On each flank of a walking toy, one large gear turns slowly and works the legs through a pin set off its centre. Datum: the gear's axis and its inner face.
- It turns on an acetal journal of 7.6 mm. The journal's barbs, 8.35 across, need a mouth 8.6 wide and 0.8 deep at the outer face. Its collar, 8.45 across, reaches 0.3 into the gear at the inner face and needs the same mouth there.
- Driven at 30 mm centres by an acetal gear with 20 teeth, module 1, 20° pressure angle, whose teeth are straight over the first 4.5 mm.
- Leg pin: a 4.45 mm plug with grip ribs, 8 mm long, pushed in from outside at radius 7.5, until its 6.2 mm shoulder, with a 0.4 fillet under it, meets the outer face. A second place for it lies opposite, at radius 11.
- Two standard 7.8 mm peg holes, 10 mm either side of the centre, at right angles to these.
- Room between neighbours: 10.4 mm.
- Load: 0.16 N·m, or 21 N at the leg pin. 60,000 a year.

Twice the driver's teeth on 30 mm centres gives 40 teeth of module 1, 42 mm across. Nylon suits the acetal driver and the acetal journal. The teeth are straight for 4.5 mm, to match the driver, and taper from there to the outer face.

The gear is 10 thick, to give the leg pin its full 8 mm, but a solid disc would sink and warp. I core it from both faces down to a 1.5 web, with a rim about 2.2 thick under the teeth at the inner face. Every hole stands in its own boss, and two crossed ribs on the inner side tie the rim to the middle.

The 7.5 mm crank is tight: between the 7.8 centre hole and the 4.5 crank hole only 1.35 mm remains at mid-depth, and 0.45 mm right at the faces, where both holes are widest. The crank holes are 4.5 on a land in the middle and widen toward both faces. The gate lies 0.4 deep in a pocket on the inner rim, where its stub touches nothing.

The part in CadQuery (millimetres):

```python
"""Crank gear."""

from math import acos, cos, pi, radians, sin, tan
import cadquery as cq

PITCH = 10
BORE = 7.8  # the centre hole and the peg holes: 8 nominal, less for a wall that fills
MOUTH, MOUTH_DEPTH, MOUTH_FLARE = 8.6, 0.8, 0.1  # takes a pin's collar, head or barb
LAND = 1.8  # the straight part of a hole
LONG_LEAD, LEAD_FLARE = 5, 0.09  # the most of a hole that has draft, and the most by which this widens it
GATE_SUNK = 0.4  # on what runs, the gate lies in a pocket or on a flat, under the running face
DRAFT, ROUND_DRAFT = 0.6, 1  # of flat and of round faces
SLOPE = tan(radians(ROUND_DRAFT))
TUBE = 10.2  # the boss round the centre hole and each peg hole
CRANK_HOLE = 4.5
CRANK_ROOT = 0.4
MODULE = 1
CRANK_TEETH = 40
GEAR_WIDTH, SPUR_WIDTH, BEVEL = 10, 4.5, 3.7  # the teeth fall by BEVEL toward the outer face
BACKLASH = 0.22  # of the module, on each wheel
WEB_Z, WEB = 5, 1.5
RIM_INSIDE, RIM_OUTSIDE = 16.5, 13.5  # radii of the two recesses
GEAR_RIB, CRANK_BOSS = 1.2, 6.7
CRANK, LONG_CRANK = 7.5, 11  # radii of the two crank holes
RIM_GATE = 0.6
RIM_POCKET = 2.4


def post(d, z0, z1, taper=ROUND_DRAFT, at=((0, 0),)):
    """Round posts or cored holes, d across at z0, that narrow toward z1 (widen, with a negative taper)."""
    height = abs(z1 - z0)
    cone = cq.Solid.makeCone(
        d / 2, d / 2 - height * tan(radians(taper)), height, cq.Vector(0, 0, z0), cq.Vector(0, 0, z1 - z0)
    )
    return cq.Workplane("XY").pushPoints(list(at)).eachpoint(lambda loc: cone.moved(loc))


def turned(*points):
    """A solid of revolution about z through (diameter, z) points."""
    return cq.Workplane("XZ").polyline([(d / 2, z) for d, z in points]).close().revolve(360, (0, 0), (0, 1))


def through_hole(length):
    """The room of a standard hole with a mouth at each end, centred on z = 0."""
    top = length / 2
    lead = min(top - LAND - MOUTH_DEPTH, LONG_LEAD)
    end = [
        (0, top),
        (MOUTH + MOUTH_FLARE, top),
        (MOUTH, top - MOUTH_DEPTH),
        (BORE + min(2 * SLOPE * lead, LEAD_FLARE), top - MOUTH_DEPTH),
        (BORE, top - MOUTH_DEPTH - lead),
    ]
    return turned(*end, *[(d, -z) for d, z in reversed(end)])


def pin_hole(d, z0, z1, lead):
    """A cored hole that is d across on a land in its middle, and has draft and a lead-in toward both ends."""
    middle, wide = (z0 + z1) / 2, d + 2 * SLOPE * ((z1 - z0) / 2 - LAND - lead)
    return turned(
        (0, z0),
        (wide + 2 * lead, z0),
        (wide, z0 + lead),
        (d, middle - LAND),
        (d, middle + LAND),
        (wide, z1 - lead),
        (wide + 2 * lead, z1),
        (0, z1),
    )


def gear_outline(module, teeth, shift=0.0, backlash=BACKLASH, dedendum=1.25):
    """Involute teeth of 20 degrees, the first on +x."""
    pressure, pitch = radians(20), module * teeth / 2
    base, root, tip = pitch * cos(pressure), pitch + module * (shift - dedendum), pitch + module * (shift + 1)
    involute = lambda a: tan(a) - a
    thickness = module * (pi / 2 + 2 * shift * tan(pressure) - backlash)
    half = lambda r: thickness / (2 * pitch) + involute(pressure) - involute(acos(min(base / r, 1)))
    flank, step = (root, (root + tip) / 2, tip), 2 * pi / teeth
    spot = lambda r, a: (r * cos(a), r * sin(a))
    outline = cq.Workplane("XY").moveTo(*spot(root, -half(root)))
    for k in range(teeth):
        a = k * step
        rising, falling = [spot(r, a - half(r)) for r in flank], [spot(r, a + half(r)) for r in reversed(flank)]
        if k > 0:
            outline = outline.lineTo(*rising[0])
        outline = (
            outline.threePointArc(rising[1], rising[2])
            .lineTo(*falling[0])
            .threePointArc(falling[1], falling[2])
        )
    return outline.close()


def bevelled_teeth(teeth):
    outline = gear_outline(MODULE, teeth)
    tip = MODULE * (teeth / 2 + 1)
    wire = outline.val()
    wide = wire.moved(cq.Location((0, 0, SPUR_WIDTH)))
    narrow = wire.scale(1 - BEVEL / tip).moved(cq.Location((0, 0, GEAR_WIDTH)))
    return outline.extrude(SPUR_WIDTH).union(cq.Solid.makeLoft([wide, narrow], True))


def make_crank_gear():
    cranks = [(CRANK, 0), (-LONG_CRANK, 0)]
    pegs = [(0, 0), (0, -PITCH), (0, PITCH)]

    gear = (
        bevelled_teeth(CRANK_TEETH)
        .cut(post(2 * RIM_INSIDE, 0, WEB_Z, 8))
        .cut(post(2 * RIM_OUTSIDE, GEAR_WIDTH, WEB_Z + WEB))
    )
    for z0 in (0, GEAR_WIDTH):
        gear = gear.union(post(TUBE, z0, WEB_Z, -ROUND_DRAFT, pegs))
        gear = gear.union(post(CRANK_BOSS, z0, WEB_Z, -ROUND_DRAFT, cranks))

    foot, top = GEAR_RIB / 2, GEAR_RIB / 2 + WEB_Z * tan(radians(DRAFT))
    rib = (
        cq.Workplane("YZ")
        .polyline([(-foot, 0), (foot, 0), (top, WEB_Z), (-top, WEB_Z)])
        .close()
        .extrude(RIM_INSIDE + 0.5, both=True)
    )
    for angle in (45, 135):
        gear = gear.union(rib.rotate((0, 0, 0), (0, 0, 1), angle))

    peg_hole = through_hole(GEAR_WIDTH)
    for x, y in pegs:
        gear = gear.cut(peg_hole.translate((x, y, GEAR_WIDTH / 2)))
    crank_hole = pin_hole(CRANK_HOLE, 0, GEAR_WIDTH, CRANK_ROOT)
    for x, y in cranks:
        gear = gear.cut(crank_hole.translate((x, y, 0)))

    gate_pocket = (
        cq.Workplane("XY", origin=(RIM_INSIDE + RIM_GATE / 2, 0, 0)).circle(RIM_POCKET / 2).extrude(GATE_SUNK)
    )
    return gear.cut(gate_pocket)


result = make_crank_gear()
```
